- Stiff back of the pad that a standing child's knee leans on.
- In front it carries 20 mm of soft foam. A leather cover is drawn over the foam and round the board's edge, and stapled.
- Behind, a self-adhesive hook-and-loop patch, 40 × 40 mm and centred 23 mm above the pad's middle, holds it to a steel plate. The pad is peeled off there for cleaning.
- Two steel side blades slide to within 41.5 mm of the pad's centre line, left and right. They stand from 49 mm above its centre upward.
- Load: up to 300 N, the child's whole weight on one knee, spread over the pad.
- The pad should be at least 100 mm across.
- Indoor use, with damp cloths and the odd spill. 120 a year.

The side blades rule out a square pad: at 116 mm across, its upper corners would run into them. A disc of the same width is only 41 mm high where the blades come closest, so it passes 8 mm below them. It also has no corners to press on the leg, and left and right are the same piece.

Plywood takes glue as a metal plate would, but it also takes staples, which metal would not. I use 6 mm. If the patch alone carries it, the 300 N spread over the disc bends it about the patch's lower edge with some 4.2 N m, and over a 116 mm wide section that is only 6 MPa. The thickness therefore serves the staples more than the strength.

The disc is laser-cut, which needs no tool, and painted against damp. It has no holes, since the patch sticks to the plain back.

The model, in CadQuery:

```python
"""Knee pad board."""

import cadquery as cq

KNEE_PAD = (116, 116, 58, 6, 20)

size = KNEE_PAD

board = cq.Workplane("XY").circle(size[2]).extrude(size[3])

result = board
```
